A thumb closes a pair of tailor's scissors by pressing down inside this handle, with up to 250 N. 200,000 are needed yearly.

Measured from the pivot, with +X towards the handles, +Y up and z = 0 in their common middle plane:

- The load goes into a closed ring of hardened steel, 3.2 mm thick and centred on z = 0. Its opening runs from about x = 47 to 98. Four lands on its upper rim, each 5.5 mm long, stand 1.6 mm out.
- The thumb opening is to be at least 40 mm long and 18 mm high in the middle.
- The finger handle below has its rim at (79, 22), (89.5, 25), (101, 28.5) and (111.5, 31.5). A stop pad on it, 6 mm long and 7 mm wide, has its face at (102, 30.25). With the blades closed, only that pad may touch; it presses up with as much as 240 N, with the thumb at the far end of the opening (250 × 98 / 102).
- The tray for the scissors allows 20 mm of thickness.
- Expect damp hands and daily handling.

A bare 3.2 mm steel bar would dig into the thumb. Black ABS moulded round the ring widens the lower bar, where the thumb presses, to 12 mm and rounds it into the opening. The rest of the loop is 10 to 12 mm thick.

The steel ring is closed, so moulding in place is simpler than fitting and joining two shells. Plastic covers the ring's edges by 1.5 mm. The four lands come through to the surface, where the mould holds them against the pressure of the melt.

The opening is 48 mm long and about 21 mm high in the middle.

The underside follows the finger handle with a gap, and comes down to y = 30.3 at x = 102 to meet the pad. At x = 111.5 it is at y = 33, which leaves 1.5 mm.

The mould parts on z = 0, and both sides have 1.5 degrees of draft. The pad therefore bears first on a narrow strip at the parting line, and denting there must be tested.

The model, in CadQuery:

```python
"""Thumb grip."""

import math
import cadquery as cq

STRIP = 3.2
COVER, NOTCH_RADIUS = 1.5, 1    # plastic over the tang's edges, and the corners between its lands
LAND, LAND_PITCH, LAND_PROUD = 5.5, 11, 0.1
DRAFT, INNER_ROUND, INNER_SHARE = 1.5, 5, 0.5
THUMB = dict(
    back=[(-131, -0.9), (-124.5, -2.4), (-115, -4), (-92, -6.4), (-55, -9.1), (-20, -10.4), (-6, -10.8), (0, -11), (3, -10.9),
          (6, -10), (8.5, -7), (11, -2.7), (18, 6.2), (26.5, 13), (41, 19.5), (54.5, 23), (67, 24.9)],
    neck=[(-12, 9.5), (-7, 9.7), (-1, 11), (12, 18), (26, 29.3), (35.5, 39.7), (42.4, 48.1)],
    lands=(100.5, 4), covered=15,
    rows=[(67, 25, 67, 35.5, 6, 2), (70.5, 25.5, 71, 36.7, 6, 2), (77, 26.5, 76.5, 38, 6, 2),
          (88.5, 28.2, 82, 38.5, 6, 2.5), (102, 30.3, 88, 38.2, 6, 3), (111.5, 33, 92.5, 38.5, 5.5, 3),
          (116, 36, 94.5, 39.5, 5, 2.5), (115.5, 41, 96, 42, 5, 2), (111, 48, 96.5, 46.5, 5, 2),
          (103.5, 57, 94, 53, 5.5, 2), (94, 63.5, 89, 57.5, 5.5, 2), (81.5, 66.3, 82, 59, 5.5, 2),
          (71, 65.5, 74.5, 58.5, 5.5, 2), (59.5, 61.5, 64.5, 55.5, 5.5, 2), (49.5, 55, 55, 50, 5.5, 2),
          (42.5, 48, 50, 45, 5.5, 2), (40, 42, 48.5, 41.5, 5.5, 2.5), (40.5, 36, 49, 38, 5.5, 2.5),
          (44.5, 30.5, 52, 34.5, 5.5, 2.5), (51, 27.5, 56, 33, 6, 2.5), (58.5, 26.7, 60.5, 33.5, 6, 2),
          (63.5, 26.7, 64, 34.5, 6, 2), (65.5, 25.5, 65.5, 35, 6, 2)])
Z = cq.Vector(0, 0, 1)


def stations(rows):
    """The curve parameter of each row, and of the first row again after a full turn."""
    middles = [((r[0] + r[2]) / 2, (r[1] + r[3]) / 2) for r in [*rows, rows[0]]]
    parameters = [0.0]
    for a, b in zip(middles, middles[1:]):
        parameters.append(parameters[-1] + math.dist(a, b))
    return parameters


def contour(rows, points):
    """A closed curve round the loop, through one point for each row."""
    return cq.Edge.makeSpline(points, periodic=True, parameters=stations(rows))


def beside(rows, points, gap):
    """Points of a contour, moved to its left by the gap."""
    curve = contour(rows, points)
    return [p + Z.cross(curve.tangentAt(u, mode="parameter")) * gap for p, u in zip(points, stations(rows))]


def notch_corner(tang, wall, way):
    """The round between a notch's wall and the tang's edge: its start, middle and end, and the edge's parameter there."""
    outer, inward, u = wall
    along = inward.cross(Z) * way    # from the wall into the notch
    for _ in range(40):
        foot = tang.positionAt(u, mode="parameter")
        centre = foot - Z.cross(tang.tangentAt(u, mode="parameter")) * NOTCH_RADIUS
        u += way * (NOTCH_RADIUS - (centre - outer).dot(along))
    start = centre - along * NOTCH_RADIUS
    middle = centre + (start + foot - centre * 2).normalized() * NOTCH_RADIUS
    return start, middle, foot, u


def tang_body(half):
    """The loop tang and its shank, with the lands that locate it in the mould."""
    rows, (first, count) = half["rows"], half["lands"]
    back = [cq.Vector(*p) for p in half["back"]]
    neck = [cq.Vector(*p) for p in half["neck"]]
    outer = [cq.Vector(*r[:2]) for r in rows]
    inner = [cq.Vector(*r[2:4]) for r in rows]
    rim = contour(rows, outer)
    points = beside(rows, outer, COVER)[:half["covered"] + 1]
    tang = cq.Edge.makeSpline(points)

    # the walls of the notches: outer end, direction inward, and rough place along the tang's edge
    walls = [(back[-1], (points[0] - back[-1]).normalized(), 0)]
    for k in range(count):
        place = first + k * LAND_PITCH
        at = place / rim.Length()
        along = rim.tangentAt(at)
        inward = Z.cross(along)
        for side in (-LAND / 2, LAND / 2):
            walls.append((rim.positionAt(at) + along * side - inward * LAND_PROUD, inward, place + side))
    walls.append((neck[-1], (points[-1] - neck[-1]).normalized(), tang.Length()))

    edges = [cq.Edge.makeSpline(back)]
    for i in range(0, len(walls), 2):
        near, far = walls[i], walls[i + 1]
        if i:
            edges.append(cq.Edge.makeLine(walls[i - 1][0], near[0]))    # the top of a land
        a, a_middle, a_foot, a_at = notch_corner(tang, near, 1)
        b, b_middle, b_foot, b_at = notch_corner(tang, far, -1)
        edges += [
            cq.Edge.makeLine(near[0], a),
            cq.Edge.makeThreePointArc(a, a_middle, a_foot),
            tang.trim(a_at, b_at),
            cq.Edge.makeThreePointArc(b_foot, b_middle, b),
            cq.Edge.makeLine(b, far[0]),
        ]
    edges += [cq.Edge.makeSpline(neck[::-1]), cq.Edge.makeLine(neck[0], back[0])]

    outline = cq.Wire.assembleEdges(edges)
    opening = cq.Wire.assembleEdges([contour(rows, beside(rows, inner, -COVER))])
    profile = cq.Face.makeFromWires(outline, [opening])
    return cq.Workplane(obj=cq.Solid.extrudeLinear(profile, Z * STRIP)).translate((0, 0, -STRIP / 2))


def grip_side(rows):
    """One side of a grip, lofted round the loop: drafted rim, rounded edge, crown, and the round into the opening."""
    def level(way, place):
        points = []
        for *ends, high, edge in rows:
            a, b = (cq.Vector(*ends[:2]), cq.Vector(*ends[2:]))[::way]
            inset, z = place(high, edge, min(INNER_ROUND, INNER_SHARE * (b - a).Length))
            points.append(a + (b - a).normalized() * (inset + z * math.tan(math.radians(DRAFT))) + Z * z)
        return cq.Wire.assembleEdges([contour(rows, points)])

    turns = [math.radians(a) for a in range(0, 91, 15)]
    parting = level(1, lambda high, edge, wide: (0, 0))
    outside = [level(1, lambda high, edge, wide: (edge * (1 - math.cos(t)), high - edge * (1 - math.sin(t)))) for t in turns]
    inside = [level(-1, lambda high, edge, wide: (wide * (1 - math.cos(t)), high * math.sin(t))) for t in turns]
    faces = []
    for curves in ([parting, outside[0]], outside, [outside[-1], inside[-1]], inside):
        # only the lofted skin, without any flat ends
        faces += [face for face in cq.Solid.makeLoft(curves).Faces() if face.geomType() != "PLANE"]
    return faces


def grip_body(half):
    """A grip before the tang takes its room."""
    side = grip_side(half["rows"])
    shell = cq.Shell.makeShell(side + [face.mirror("XY") for face in side])
    return cq.Workplane(obj=cq.Solid.makeSolid(shell).fix())


result = grip_body(THUMB).cut(tang_body(THUMB))
```
